- Holds the shoulder motor of a desktop robot arm between two supports, on top of a turntable.
- Datum: the turntable's face and axis. The shoulder axis is level, along x, 40 mm up.
- The motor's horn and, opposite, its idler have their faces at x ±24. Each is 28 mm across, with M2.5 threads every 45° on a 22 mm circle. A 10 mm boss stands 2 mm out of the horn, and a 9 mm cap out of the idler.
- The motor and arm are lowered in from above, already built.
- Turntable: four M3 screws at (±14, ±7).
- The motor's body swings within 25 mm of the axis on the turntable's side.
- Torque: 6.0 N m at stall, all through the horn's side.
- 200 a year; dry rooms.

A folded U in 2 mm 5052 sheet gives both supports in one piece, and laser and brake need no tooling.

The legs stand 48.2 mm apart, 0.1 mm clear at each face, so the motor slides in; the screws then spring the legs shut. An open notch, 10.2 mm wide, lets each leg pass the boss or the cap. That leaves room for five screws a side.

Stall bends the horn's leg in its own plane. It is 28 mm wide, less a 17 mm slot: 6000 / 203 = 30 MPa, far below yield. The two slots in each leg take out about 2 g in all.

The base is the softer part, since the torque tries to lift one edge. I fold up lips 9 mm high along its two free edges. They stay 6 mm below the swinging motor. The base also has a 10 mm centre hole and a spare ring of eight small holes for a medium horn.

The part in CadQuery (millimetres):

```python
"""Shoulder bracket."""

import cadquery as cq

SHEET, BEND = 2, 2  # aluminium sheet and its inside bend radius
CLEAR = {2: 2.4, 2.5: 2.9, 3: 3.4}  # clearance holes by thread
LARGE = dict(horn=28, circle=22, horn_face=24, screw=2.5, boss=10)  # MX-64 case and horn pattern
MEDIUM = dict(circle=16, screw=2)  # MX-28 case and horn pattern
BRACKET_HIGH, BRACKET_LIP, BRACKET_RELIEF = 40, 9, 2
BRACKET_SLOTS, BRACKET_HOLES = [(11, 6), (20.5, 4)], (28, 14)  # slots: height above the base, width
FORK_TIP, FORK_CORNER, NOTCH_PLAY = 4, 2, 0.2  # a leg reaches past the axis, and is notched for the horn's boss
LEG_PLAY = 0.1  # at each leg of a fork, so that it slides over its servo; the screws spring it in
SLOT_MARGIN = 5.5  # between a fork's slots and its edges


def channel(inside, high, wide):
    """A U on z = 0, its legs at both ends of x, and a round at each free corner."""
    cavity = (
        cq.Workplane("XY", origin=(0, 0, SHEET))
        .box(inside, 2 * wide, 2 * high, centered=(True, True, False))
        .edges("|Y and <Z").fillet(BEND)
    )
    return (
        cq.Workplane("XY")
        .box(inside + 2 * SHEET, wide, high, centered=(True, True, False))
        .edges("|Y and <Z").fillet(BEND + SHEET)
        .cut(cavity)
        .edges("|X and >Z").fillet(FORK_CORNER)
    )


def fork(servo, long, wide, slots):
    """A channel whose legs take a servo's horn and idler, at long above its base."""
    notch = servo["boss"] + NOTCH_PLAY
    reach = servo["horn_face"] + LEG_PLAY + SHEET
    piece = channel(2 * (servo["horn_face"] + LEG_PLAY), long + FORK_TIP, wide)
    piece = piece.cut(
        cq.Workplane("YZ", origin=(0, 0, long + FORK_TIP))
        .slot2D(2 * FORK_TIP + notch, notch, 90)
        .extrude(reach, both=True)
    )
    # the five horn holes under a fork's leg
    piece = piece.cut(
        cq.Workplane("YZ", origin=(0, 0, long))
        .polarArray(servo["circle"] / 2, 180, 180, 5)
        .circle(CLEAR[servo["screw"]] / 2)
        .extrude(reach, both=True)
    )
    for height, slot in slots:
        piece = piece.cut(
            cq.Workplane("XY", origin=(0, 0, height))
            .box(2 * reach, wide - 2 * SLOT_MARGIN, slot)
            .edges("|X").fillet(1.5)
        )
    return piece


lips = channel(
    LARGE["horn"] + 2 * BEND, BRACKET_LIP, 2 * (LARGE["horn_face"] - BEND - BRACKET_RELIEF)
).rotate((0, 0, 0), (0, 0, 1), 90)  # stiffening lips

mounting_holes = cq.Workplane("XY").rarray(*BRACKET_HOLES, 2, 2).circle(CLEAR[3] / 2).extrude(SHEET)
boss_hole = cq.Workplane("XY").circle(LARGE["boss"] / 2).extrude(SHEET)
horn_holes = (
    cq.Workplane("XY")
    .polarArray(MEDIUM["circle"] / 2, 0, 360, 8)
    .circle(CLEAR[MEDIUM["screw"]] / 2)
    .extrude(SHEET)
)  # spare horn pattern

result = (
    fork(LARGE, BRACKET_HIGH, LARGE["horn"], BRACKET_SLOTS)
    .union(lips)
    .cut(mounting_holes)
    .cut(boss_hole)
    .cut(horn_holes)
)
```
